- This part hangs a current profiler in the top grid of a deep-sea lander, so that it looks up into open water.
- Datum: the profiler's vertical axis, which is the middle of the grid's central opening.
- Opening: between grade 2 titanium tubes 31.75 mm in diameter, with axes at ±230 mm one way and ±135 mm the other, all at one height.
- Profiler: 15 kg, with a 150 mm body that must pass upward through the part. Its 192 mm flange lies against the underside and has four M8 threads at a radius of 86 mm, at 45° to the tubes.
- Load: 294 N down in a crane snatch.
- One year in sea water.
- Three are made a year.

A flat plate does the whole job, so it is cut by laser from 4.76 mm grade 2 titanium and welded to its titanium neighbours. At 428 x 238 mm with 10 mm corners it drops into the opening with about 0.1 mm at each side, level with the tubes' axes.

A 152 mm window passes the profiler's body, and four 9 mm holes take its M8 bolts. This leaves 5.5 mm between each hole and the window, which the profiler's own bolt circle dictates.

The load runs to the two long edges, 58 mm from the bolts. If only the 122 mm of edge opposite two bolts carried it, the stress at the weld would be 147 x 58 / 461 = 18.5 MPa. No stiffening folds are needed.

CAD program (CadQuery, mm):

```python
"""Top plate."""

import math
import cadquery as cq


def sin(angle):
    return math.sin(math.radians(angle))


def cos(angle):
    return math.cos(math.radians(angle))


def polar(radius, angle):
    return radius * cos(angle), radius * sin(angle)


def circle_of(radius, count, first=0):
    return [polar(radius, first + 360 * k / count) for k in range(count)]


RAIL_SAW = 32
THIN = 4.76
M8_HOLE = 9
GRID_X = 230
GRID_Y = 135
PROFILER_D = 150
PROFILER_SCREWS = circle_of(86, 4, 45)

size = (2 * GRID_X - RAIL_SAW, 2 * GRID_Y - RAIL_SAW)
bolts = PROFILER_SCREWS
window = PROFILER_D + 2
hole = M8_HOLE

plate = (
    cq.Workplane("XY")
    .box(*size, THIN, centered=(True, True, False))
    .edges("|Z")
    .fillet(10)
)
plate = plate.cut(cq.Workplane("XY").pushPoints(bolts).circle(hole / 2).extrude(THIN))
plate = plate.cut(cq.Workplane("XY").circle(window / 2).extrude(THIN))

result = plate
```
